A small servo motor in a robot's forearm drives a toothed belt, and this plate holds the motor and lets us tension the belt. Measure from the motor's axis, with x toward the driven pulley, 200 mm away. The motor has a 40 mm square flange, a 30 mm pilot 2.5 high and holes for M4 screws on a 46 circle at 45°. The forearm has a flat seat in a round pocket 94 mm across, with M4 threads on a 78 circle at 60, 120, 240 and 300°. The motor hangs through a round window below, 63 mm across, and the belt runs above. The belt must be able to gain and lose at least 1 mm of centre distance, and the fitter sets its pull with a hook-on spring gauge. At peak the belt pulls with 60 N. The pocket is covered and dry. 300 a year.

The plate must slide along the belt and then stay put. It is a 5 mm disc of S235, 91 mm across, laser cut, with its five M4 threads, four for the motor and one for the gauge, tapped in a jig, then zinc plated. Steel gives the M4 screws a sound thread in only 5 mm.

In the 94 mm pocket the disc can move 1.5 mm each way. The four fixing slots allow the same: each is 4.5 wide and 7.5 long, in line with the belt. That covers the 1 mm asked for.

The fifth M4 thread, at x = −39, on the side away from the driven pulley, is for the gauge. In it an M4 x 12 screw, turned in only 4 mm to stay off the seat, stands as a post with 8 mm under its head for the hook, and comes out afterwards. A plain 5 mm eye there can't take the hook: the window ends 31.5 mm from the motor's axis and the eye would begin at 36.5, so the seat would shut it from below and the hook couldn't come round under the plate. The fitter pulls to the set force and tightens the four screws. At about 2 kN each, their friction holds 4 × 2000 × 0.15 = 1200 N, against a belt pull of 60.

The centre hole is 30.4 mm and clears the motor's pilot by 0.2 all round.

CAD program (CadQuery, mm):

```python
"""Bend motor plate."""

import math
import cadquery as cq

CLEAR = {3: 3.4, 4: 4.5, 5: 5.5, 6: 6.6, 8: 9, 10: 11, 16: 18}


def evenly(count, first=0.0):
    return tuple(first + k * 360 / count for k in range(count))


MINI_PILOT, MINI_PCD = 30, 46
BEND_PLATE_T, BEND_PLATE_D, BEND_PLATE_PCD = 5, 90, 78


def polar(r, angle):
    return r * math.cos(math.radians(angle)), r * math.sin(math.radians(angle))


def circle_of(pcd, angles):
    return [polar(pcd / 2, a) for a in angles]


BEND_PLATE_HOLES = [*circle_of(MINI_PCD, evenly(4, 45)), (-BEND_PLATE_PCD / 2, 0)]  # the last takes a screw as a post for the spring gauge's hook

plate = (
    cq.Workplane("XY")
    .circle(BEND_PLATE_D / 2 + 0.5)
    .circle(MINI_PILOT / 2 + 0.2)
    .extrude(BEND_PLATE_T)
)
plate = plate.cut(
    cq.Workplane("XY")
    .pushPoints(circle_of(BEND_PLATE_PCD, (60, 120, 240, 300)))
    .slot2D(3 + CLEAR[4], CLEAR[4])
    .extrude(BEND_PLATE_T)
)
plate = plate.cut(
    cq.Workplane("XY")
    .pushPoints(BEND_PLATE_HOLES)
    .circle(4 / 2)
    .extrude(BEND_PLATE_T)
)

result = plate
```
